Our die-cast air-treatment blocks have open pockets in their sides. I'd like a lid that closes them neatly and shows which way the air flows. The same lid must serve the front and, turned upside down, the rear; three go on each unit, 60,000 a year.

Take the centre of the block's painted zinc face, 40 mm wide and 25 mm high, as the datum. The pocket is 29.5 x 14.4 mm and 14 mm deep. At both ends it breaks into recesses, 21 mm high and 5 mm deep, that start 13 mm from the centre; these side openings need closing too. A steel clamp in one recess begins 14.8 mm from the centre, and its screw heads stand 1.5 mm proud of the face. Four holes, 2.5 mm wide and 3 mm deep, lie 10 mm to each side and 10 mm above and below the centre.

At the front, a 28.5 x 5 mm label goes on the lid, centred 9 mm below the datum. There is no pressure behind it, only handling and knocks, at 5 to 45 °C.

This lid carries no load, so it can be thin and glued. I mould it in black ABS, which is cheap and bonds easily; at 60,000 a year the tool pays.

The plate is 29.2 x 23.5 mm. That leaves 4.5 mm strips above and below the pocket for glue, and keeps 0.2 mm clear of the clamp. At 1.5 mm thick it ends level with the screw heads.

Two side walls, 1.2 mm thick and 20 mm high, reach 4.8 mm into the recesses and close the pocket's ends. Without them one could look in from the side. Four pegs, 2.3 mm at the root and 2.5 mm long, locate the lid while the glue sets and don't reach the bottom of their holes.

Raised arrows, 0.2 mm high, sit 6.7 mm above the centre, clear of the label. Turned upside down for the rear, the lid still points them downstream, and the square peg pattern still fits. Walls and pegs taper away from the plate, so a plain two-part mould is enough.

The part in FreeCAD (millimetres):

```python
"""Cover."""

import math
import FreeCAD as App
import Part
from FreeCAD import Vector

DIE_DRAFT = 2
PLAY = 0.2
RECESS_H = 21
RECESS_DEPTH = 5
COVER_W, COVER_H, COVER_T, SKIRT_T, ARROW_AT = 29.2, 23.5, 1.5, 1.2, (10.5, 6.7)
PEG_HOLE = 2.5
PEG_LENGTH = 2.5
PEG_PITCH = 20


def lean(height, angle):
    """What draft takes off a diameter over that height."""
    return 2 * abs(height) * math.tan(math.radians(angle))


def outline(points, x, y, z):
    """A closed wire through the points, moved to x, y, z."""
    corners = [Vector(x + px, y + py, z) for px, py in points]
    return Part.makePolygon(corners + corners[:1])


def rectangle(width, height, x, z):
    """A rectangular wire centred on x at height z."""
    w, h = width / 2, height / 2
    return outline([(-w, -h), (w, -h), (w, h), (-w, h)], x, 0, z)


PEG_SPOTS = [(x * PEG_PITCH / 2, y * PEG_PITCH / 2) for x in (-1, 1) for y in (-1, 1)]

cover = Part.makeBox(COVER_W, COVER_H, COVER_T, Vector(-COVER_W / 2, -COVER_H / 2, 0))
top_edges = [e for e in cover.Edges if abs(e.CenterOfMass.z - COVER_T) < 1e-6]
cover = cover.makeChamfer(0.25, top_edges)

additions = []

# flow arrows
ARROW = [(-1, 1.3), (-0.2, 1.3), (1, 0), (-0.2, -1.3), (-1, -1.3), (0.2, 0)]
for side in (-1, 1):
    for shift in (-0.8, 0.8):
        arrow = outline(ARROW, side * ARROW_AT[0] + shift, ARROW_AT[1], COVER_T)
        additions.append(Part.Face(arrow).extrude(Vector(0, 0, 0.2)))

# side walls that close the pockets
skirt_end = PLAY - RECESS_DEPTH
skirt_lean = lean(skirt_end, 1)
for side in (-1, 1):
    x = side * (COVER_W - SKIRT_T) / 2
    root = rectangle(SKIRT_T, RECESS_H - 1, x, 0)
    tip = rectangle(SKIRT_T - skirt_lean, RECESS_H - 1 - skirt_lean, x, skirt_end)
    additions.append(Part.makeLoft([root, tip], True, True))

peg_d = PEG_HOLE - PLAY
for x, y in PEG_SPOTS:
    additions.append(Part.makeCone(peg_d / 2, (peg_d - lean(PEG_LENGTH, DIE_DRAFT)) / 2, PEG_LENGTH,
                                   Vector(x, y, 0), Vector(0, 0, -1)))

result = cover.multiFuse(additions).removeSplitter()
Part.show(result)
```
